Inside the tail cone of a foam drone, one cross-wall holds the two 3 mm carbon spars of a V-tail and sets the angle of the V. With heights from the aircraft's datum and widths from its centre plane, each spar's axis passes through a point 36 mm out and 65 mm up, rises outboard at 33.5 degrees, and ends 36 mm inboard of that point along its own line; each panel can lift 7 N, centred 94 mm outboard of the point. The hull there is about 57 mm wide at height 44 and reaches from height 20 to 69, its foam must keep a skin round the wall, and a motor lead with a plug 9.6 mm high and 3.2 mm wide passes on the centre plane at height 34. We need 3,000 a year.

The angle of the tail depends on this piece, so I cut both spar slots in one sheet, where the laser fixes them relative to each other. It is 3 mm plywood, as thick as the spars, which then lie flush within it.

The slots are 3.05 mm wide, for glue, and open at the flanks so that the spars slide in along their own line. Each holds 18 mm of spar. The panel's moment about the middle of that length is 7 × (94 + 27) = 847 N mm, which presses the wood with about 6 × 847 / (3 × 18²) = 5.2 MPa. About 10 mm of wood stays between the slots' inner ends.

The outline is 50 mm wide and 42 mm high and follows the hull, with its lower corners cut off so that foam remains outside them. A 28 × 12 mm window lets the motor lead and its plug through.

The model, in FreeCAD:

```python
"""Tail former. The tail spars are glued into its two slots, which set the angle of the V.

It is drawn lying flat: x is the height from the aircraft's datum, y the width from its centre plane, z the thickness.
"""

import math
import FreeCAD as App
import Part
from FreeCAD import Vector

GLUE = 0.05  # bond line
FORMER = 3
TAIL_ROOT, TAIL_RISE = (36, 65), 33.5
TAIL_SPAR_D = 3
TAIL_SPAR = (-36, 160)


def polar(radius, degrees):
    return radius * math.cos(math.radians(degrees)), radius * math.sin(math.radians(degrees))


def rounded(plate, radius):
    """A flat plate, its upright edges rounded."""
    return plate.makeFillet(radius, [e for e in plate.Edges if e.BoundBox.ZLength > FORMER / 2])


def two_sided(points):
    """A half outline of (along, across) closed by its mirror image."""
    return [*points, *((a, -b) for a, b in reversed(points))]


TAIL_FORMER = two_sided([(23.5, 8), (28, 19), (42, 25), (50, 24), (60, 18), (65.5, 6)])

y, z = polar(TAIL_SPAR[0] + 15, TAIL_RISE)
corners = [Vector(a, b, 0) for a, b in TAIL_FORMER]
outline = Part.Face(Part.makePolygon(corners + corners[:1]))
former = rounded(outline.extrude(Vector(0, 0, FORMER)), 3)
former = former.cut(rounded(Part.makeBox(12, 28, FORMER, Vector(34 - 6, -14, 0)), 4))

length, width = 30 + 2 * GLUE, TAIL_SPAR_D + GLUE
for side in (1, -1):
    slot = Part.makeBox(length, width, FORMER, Vector(-length / 2, -width / 2, 0))
    slot.rotate(Vector(0, 0, 0), Vector(0, 0, 1), side * (90 - TAIL_RISE))
    slot.translate(Vector(TAIL_ROOT[1] + z, side * (TAIL_ROOT[0] + y), 0))
    former = former.cut(slot)

result = former
Part.show(result)
```
